The leg of this toy robot is a single link from hip to ankle, without a knee. Both ends are posed by hand and held by friction.

Datum: hip ball's centre, leg pointing down, x sideways. The hip is a split cup for a 7 mm ball. The leg leaves the hip through a slot 6.2 mm wide, whose edge is about 5.8 below the centre, and must sway about 10 degrees to each side. The ankle's axis runs along x, 19.3 below. The boot has a 4.3 mm pin there and a round room 6.3 wide and 7.9 in radius. On each side a 7 × 1.5 rubber ring sits against a face 4.15 from the middle, and should be squeezed by about 0.3. The slot above the ankle stops a 5.9 mm round bar at both ends of travel.

Worst load: 10 N sideways on the sole, 37 below the hip, with the leg against the slot. Annual need: 400,000.

The slot decides the stem. At 4 mm it has 1.1 mm free on each side, which gives the 10 degrees; anything thicker would lose sway. The load bends it with 10 N × 32 mm = 320 N mm, or 51 MPa on 6.3 mm³. Acetal yields at about 65 MPa, and it also slides well in the cup. So the stem stays solid, with fillets of 0.6 and 0.3 mm where it meets the ball and the collar.

Below, a 5.9 mm collar meets the ends of the boot's slot. The ankle is a disc 15.2 mm across and 5.9 thick, which squeezes each ring by 0.3 mm. Its 4.5 mm hole runs on the pin.

The thick places are cored so that they mould true: the ball from above, the collar from behind, and the disc by a ring groove on each face that leaves a 1.9 mm web. The grooves start outside the line where the rings press.

The model, in build123d:

```python
"""Leg. Origin at the hip ball, the stem pointing down."""

import math
from build123d import *

DRAFT = 1  # degrees, plastics
PLAY = 0.2  # in running fits
LEG_LENGTH = 19.3
HIP_BALL_D, LEG_STEM_D, LEG_FILLET = 7, 4, (0.6, 0.3)  # the stem is solid, and blends into the ball and the collar
LEG_COLLAR_D, LEG_COLLAR_TOP = 5.9, 8.3
COLLAR_CORE = (1.8, 3.9, -10.2)  # it cores the collar from behind, clear of the stem: diameter, depth, z
DISC_R, DISC_THICK = 7.6, 5.9
DISC_GROOVE, DISC_WEB = (4.9, 6.3), 1.9
DISC_POCKET = (3.4, 24, 46, 0.6)  # width, from and to angle, depth
BALL_CORE = 2.8  # cored hole
ANKLE_PIN_D = 4.3


def pin(start, way, d, length, draft=0.0):
    """A round pin or hole from start along way, which narrows by the draft."""
    plane, tip = Plane(start, z_dir=way), d / 2 - length * math.tan(math.radians(draft))
    return Solid.make_cone(d / 2, tip, length, plane) if draft else Solid.make_cylinder(d / 2, length, plane)


def outline(corners, radius=0.0):
    """A polygon with rounded corners."""
    with BuildSketch() as figure:
        with BuildLine():
            Polyline(*corners, close=True)
        make_face()
        if radius:
            fillet(figure.vertices(), radius)
    return figure.sketch


def ball_core(way):
    """The hole that cores out a ball from the side opposite the stem; way points toward the stem."""
    return pin(Vector(way) * -5, way, BALL_CORE, 6.5, DRAFT)


def cup(radius, centre, way, mouth=None):
    """A ball about the centre, cut off at the mouth along way."""
    with BuildPart() as ball:
        with Locations(Plane(centre, x_dir=(0, 1, 0), z_dir=way)):
            Sphere(radius)
        if mouth:
            split(bisect_by=Plane(Vector(centre) + Vector(way) * mouth, z_dir=way), keep=Keep.BOTTOM)
    return ball.part


def disc_pocket():
    """The recess in the front of the ankle disc."""
    width, low, high, depth = DISC_POCKET
    at = lambda a: Vector(-math.sin(math.radians(a)), math.cos(math.radians(a))) * (DISC_R - depth) - Vector(0, LEG_LENGTH)
    with BuildPart() as pocket:
        with BuildSketch(Plane.YZ):
            add(outline([at(low), at(high), at(high) - Vector(6, 0.3), at(low) - Vector(6, -0.3)]))
        extrude(amount=width / 2, both=True)
    return pocket.part


ankle, collar_end, (core, depth, core_z) = Vector(0, 0, -LEG_LENGTH), DISC_R - 1 - LEG_LENGTH, COLLAR_CORE
with BuildPart() as leg:
    with BuildSketch(Plane.YZ):
        Polygon((0, 0), (0, collar_end), (LEG_COLLAR_D / 2, collar_end), (LEG_COLLAR_D / 2, -LEG_COLLAR_TOP - 1.2), (LEG_COLLAR_D / 2 - 0.6, -LEG_COLLAR_TOP),
                (LEG_STEM_D / 2, -LEG_COLLAR_TOP), (LEG_STEM_D / 2, 0), align=None)
    revolve(axis=Axis.Z)
    add(cup(HIP_BALL_D / 2, (0, 0, 0), (0, 0, 1)))
    for k, radius in zip((-1, 0), LEG_FILLET):
        stem = next(f for f in leg.faces().filter_by(GeomType.CYLINDER) if abs(f.radius - LEG_STEM_D / 2) < 0.01)
        fillet(stem.edges().filter_by(GeomType.CIRCLE).group_by(Axis.Z)[k], radius)
    for s in (1, -1):
        face = ankle + Vector(s * DISC_THICK / 2, 0, 0)
        add(pin(ankle, (s, 0, 0), 2 * DISC_R, DISC_THICK / 2 + 0.02, DRAFT))
        add(pin(face + Vector(s, 0, 0), (-s, 0, 0), 2 * DISC_GROOVE[1], 1 + (DISC_THICK - DISC_WEB) / 2, DRAFT) - pin(face + Vector(s, 0, 0), (-s, 0, 0), 2 * DISC_GROOVE[0], 5, -DRAFT), mode=Mode.SUBTRACT)
    add([pin(ankle - Vector(5, 0, 0), (1, 0, 0), ANKLE_PIN_D + PLAY, 10), disc_pocket(), ball_core((0, 0, -1))], mode=Mode.SUBTRACT)
    add(pin((0, LEG_COLLAR_D / 2, core_z), (0, -1, 0), core, depth, DRAFT), mode=Mode.SUBTRACT)

result = leg.part
```
